A planting rotor is a flat, turning gear case with a planting arm at each end. It is split through the middle of its gears, and this is the half that is driven and carries the arms. 1,800 a year.

From the rotor's centre and the split plane:
- A 19 mm hexagon shaft drives it at the centre, and ends 22 mm outside the plane with a screw and washer. A lead-in takes its corners off over the last 2 mm.
- Idler gears turn on 12 mm pins at ±55.58 mm. The pins reach 16 mm into this half.
- Arm shafts run in 6004 bearings (42 x 12) at ±111.16 mm, standing 6 mm from the plane. Outside the bearings the shafts are 25 mm thick.
- Five gears, 60 mm across and 10 mm wide, turn 4 mm off their centres.
- M5 threads wait in the other half at ±82, ±46 mm.
- The arms begin 50 mm out.
- A jam puts 120 N m on the hexagon. Speed is about 220 rpm, in mud.

A shallow, thin-walled tray with thick bosses suits gravity die casting in A356, and 1,800 a year pays for the die. Walls are 5 mm with 2° of draft.

An off-centre gear sweeps 34 mm from its axis. The inside has 35.5 mm at the split, so about 1.3 mm stays free at the gear's edge. Bosses stop 5.2 mm from the plane and leave the gears 0.2 mm.

Outside, round pads rise to 22 mm, level with the shaft's end. The central one is 16.8 mm deep, and the shaft's lead-in leaves 14.8 mm of that to grip the full hexagon. If pressure rises evenly from the middle of each flat to its corner, 120 N m makes about 135 MPa there. The alloy bears that once it is heat-treated to T6, when it yields near 185 MPa. As cast it yields near 100 MPa, so the castings must be ordered in T6.

The pin holes are blind, so they shut the pins in and keep mud out. They are reamed in the same set-up as the joint face and bearing seats, to a position of 0.02 mm, because the pins also line up the two halves. A small screwed hole lets grease in and water out.

The model, in OpenSCAD:

```openscad
/* Rotor outer half. */

$fn = 96;
eps = 0.01;

PLAY = 0.1;  // running and sliding fits, on the diameter
DRAFT = 2;  // castings
SCREW_CLEAR = 5.5;  // M5
SCREW_HEAD = 8.5;  // ISO 4762
BEARING_OUTSIDE = 42;  // 6004
BEARING_WIDTH = 12;
HEX = 19;
ROTOR_MODULE = 2.5;
ROTOR_TEETH = 22;
THROW = 4;
ROTOR_R = 2 * norm([ROTOR_MODULE * ROTOR_TEETH, 2 * THROW]);
ROTOR_TOP = 22;
ROTOR_ROOM = 5.2;
IDLER_PIN = [12, 32];
ROTOR_SCREWS = [for (i = [-1, 1], j = [-1, 1]) [i * 82, j * 46]];
ROTOR_PLUG = [38, 22];

ROTOR_STATIONS = [for (k = [-2:2]) [k * ROTOR_R / 2, 0]];
IDLERS = [ROTOR_STATIONS[1], ROTOR_STATIONS[3]];
ENDS = [ROTOR_STATIONS[0], ROTOR_STATIONS[4]];

// The case
plan = [for (s = [-1, 1]) [s * ROTOR_R, 0, 36.5 + THROW]];
wall = 5;
room = 8;
depth = 13;
lip = 11;
lip_t = 8;
room_fillet = 2;
pads = [for (k = [0:4]) [ROTOR_STATIONS[k].x, 0, k % 2 == 1 ? 12 : 27]];
bosses = [for (k = [0:4]) [ROTOR_STATIONS[k].x, 0, k % 2 == 1 ? 12 : 25]];

// Half section of a drafted disc, with its far edge rounded by f
function section(r, z0, z1, f) =
    let (r1 = r - abs(z1 - z0) * tan(DRAFT),
         rc = r1 + f * tan(DRAFT) - f / cos(DRAFT),
         steps = 5)
    concat(
        [[0, z0], [r, z0]],
        f == 0 ? [[r1, z1]] :
            [for (i = [0:steps])
                let (a = DRAFT + (90 - DRAFT) * i / steps)
                [rc + f * cos(a), z1 - f + f * sin(a)]],
        [[0, z1]]
    );

// A band round circles that narrows by the draft from z0 to z1.
module drafted(circles, z0, z1, grow = 0, f = 0) {
    hull()
        for (c = circles)
            translate([c.x, c.y, 0])
                rotate_extrude()
                    polygon(section(c[2] + grow, z0, z1, f));
}

// A stepped bore from z0; each step is [diameter, end height].
module bore(at, z0, steps) {
    translate([at.x, at.y, 0])
        rotate_extrude()
            polygon(concat(
                [[0, z0]],
                [for (i = [0:len(steps) - 1], end = [0, 1])
                    [steps[i][0] / 2,
                     end == 1 ? steps[i][1] : i == 0 ? z0 : steps[i - 1][1]]],
                [[0, steps[len(steps) - 1][1]]]
            ));
}

// An open case half: its joint face at z = 0 and its back toward +z.
module casting() {
    drafted(plan, 0, lip_t, lip);
    drafted(plan, lip_t - eps, depth, 0, wall * 0.8);
    for (pad = pads)
        drafted([pad], room, ROTOR_TOP);
}

module case_room() {
    difference() {
        drafted(plan, -1, room, tan(DRAFT) - wall, room_fillet);
        for (boss = bosses)
            drafted([boss], room + eps, ROTOR_ROOM);
    }
}

// Blind reamed holes, which shut the pins in; the drill goes deeper than the reamer.
module idler_pin_seats() {
    d = IDLER_PIN[0];
    length = IDLER_PIN[1];
    for (at = IDLERS)
        bore(at, 0, [[d, length / 2 + 0.5], [d - 0.2, length / 2 + 1.5]], $fn = 48);
}

// The seats of bearings that stand on z = face, with a relief for the inner ring and a way through.
module bearing_seats(face, through) {
    relief = max(through, round(0.85 * BEARING_OUTSIDE));
    for (at = ENDS)
        bore(at, 0, [
            [BEARING_OUTSIDE, face + BEARING_WIDTH],
            [relief, face + BEARING_WIDTH + 1],
            [through, ROTOR_TOP + eps]
        ]);
}

module joint_holes() {
    for (at = ROTOR_SCREWS)
        bore(at, -eps, [[SCREW_CLEAR, lip_t - 1], [SCREW_HEAD + 1, lip_t + eps]], $fn = 32);
}

module rotor_outer_half() {
    difference() {
        union() casting();
        union() {
            case_room();
            cylinder(d = (HEX + PLAY) / cos(30), h = ROTOR_TOP + eps, $fn = 6);
            idler_pin_seats();
            bearing_seats(6, 26);
            joint_holes();
            bore(ROTOR_PLUG, room - 1, [[5, depth + eps]], $fn = 32);
        }
    }
}

rotor_outer_half();
```
